A 27 kg fan head turns slowly on an upright spindle, and this housing joins the head's floor to the two sealed ball bearings, 30 × 55 × 13 mm, that run on the spindle. With the floor's underside as datum, the bearings lie from −24 to −11 mm and from 46 to 59 mm, and a lock nut of 45 mm diameter turns directly above the upper one; the floor is 7 mm thick, with a 72 mm opening and four 6.6 mm holes on a 92 mm circle, at 45 degrees and every 90 from there. A cap with three 4.5 mm holes on a 63.5 mm circle, the first at 0 degrees, closes the lower end against lint. The jet, a sloping floor and the head's lopsided weight add a tilting moment of 21 N m, and 150 housings are made a year.

Both bearings must share one axis, so the housing is turned from thick aluminium tube with a single bore, cut in one setting and 0.02 mm under 55 mm for a light press. The 21 N m over 70 mm between bearing centres loads each by about 300 N, which is little for this size.

The shape lets the weight rest on metal and not on threads. A 110 mm flange, 10 mm thick, lies under the floor and carries it. At the top, a lip of 49 mm bore rests on the upper bearing's outer ring, and clears the lock nut by 2 mm all round.

Above the flange the body is 71.8 mm across, and centres itself in the floor's opening. Four M6 threads in the flange take screws from above. Three blind M4 threads in the lower face hold the cap. They sit midway in an 8.4 mm wall, with about 2 mm of metal on either side.

The part in FreeCAD (millimetres):

```python
"""Pan housing."""

import math
import FreeCAD as App
import Part
from FreeCAD import Vector

PITCH = {4: 0.7, 5: 0.8, 6: 1, 8: 1.25, 10: 1.5, 12: 1.75}
LEAD_IN = 0.5
SEAT_PRESS = 0.02
PAN_BEARING = (30, 55, 13)
PAN_BEARING_Z = (-24, 46)
PAN_HOUSING_D, PAN_LIP_D, PAN_LIP_T, PAN_FLANGE_D, PAN_FLANGE_T, PAN_BOLT_R = 72, 49, 3, 110, 10, 46
PAN_CAP_SCREW_R = 31.75
UP, DOWN = Vector(0, 0, 1), Vector(0, 0, -1)


def polar(r, angle):
    return r * math.cos(math.radians(angle)), r * math.sin(math.radians(angle))


def around(r, count, first=0):
    return [polar(r, first + 360 * k / count) for k in range(count)]


def half_section(*corners):
    """Half the section of a turned piece: corners (radius, z) or (radius, z, chamfer)."""
    places = [Vector(c[0], 0, c[1]) for c in corners]
    points = []
    for i, corner in enumerate(corners):
        here = places[i]
        if len(corner) == 3:
            for neighbour in (places[i - 1], places[(i + 1) % len(places)]):
                points.append(here + (neighbour - here).normalize() * corner[2])
        else:
            points.append(here)
    return Part.Face(Part.makePolygon(points + points[:1]))


def drill(shape, z, direction, d, depth, spots):
    """Holes into the face at height z, running along direction."""
    return shape.cut([Part.makeCylinder(d / 2, depth, Vector(x, y, z), direction) for x, y in spots])


def tap(shape, z, direction, d, depth, spots):
    """Blind threads; the core hole runs three pitches further."""
    shape = drill(shape, z, direction, d, depth, spots)
    return drill(shape, z, direction, d - PITCH[d], depth + 3 * PITCH[d], spots)


PAN_TOP = PAN_BEARING_Z[1] + PAN_BEARING[2]
PAN_BOLTS = around(PAN_BOLT_R, 4, 45)
PAN_CAP_SCREWS = around(PAN_CAP_SCREW_R, 3)

r, bore, low, top = PAN_HOUSING_D / 2 - 0.1, (PAN_BEARING[1] - SEAT_PRESS) / 2, PAN_BEARING_Z[0], PAN_TOP + PAN_LIP_T
section = half_section((bore, low, LEAD_IN), (r, low, LEAD_IN), (r, -PAN_FLANGE_T), (PAN_FLANGE_D / 2, -PAN_FLANGE_T, 1), (PAN_FLANGE_D / 2, 0, LEAD_IN), (r, 0),
                       (r, top, 1), (PAN_LIP_D / 2, top, LEAD_IN), (PAN_LIP_D / 2, PAN_TOP), (bore, PAN_TOP))
housing = section.revolve(Vector(0, 0, 0), UP, 360)
housing = drill(housing, 0, DOWN, 6, PAN_FLANGE_T, PAN_BOLTS)
housing = tap(housing, low, UP, 4, 10, PAN_CAP_SCREWS)

result = housing
Part.show(result)
```
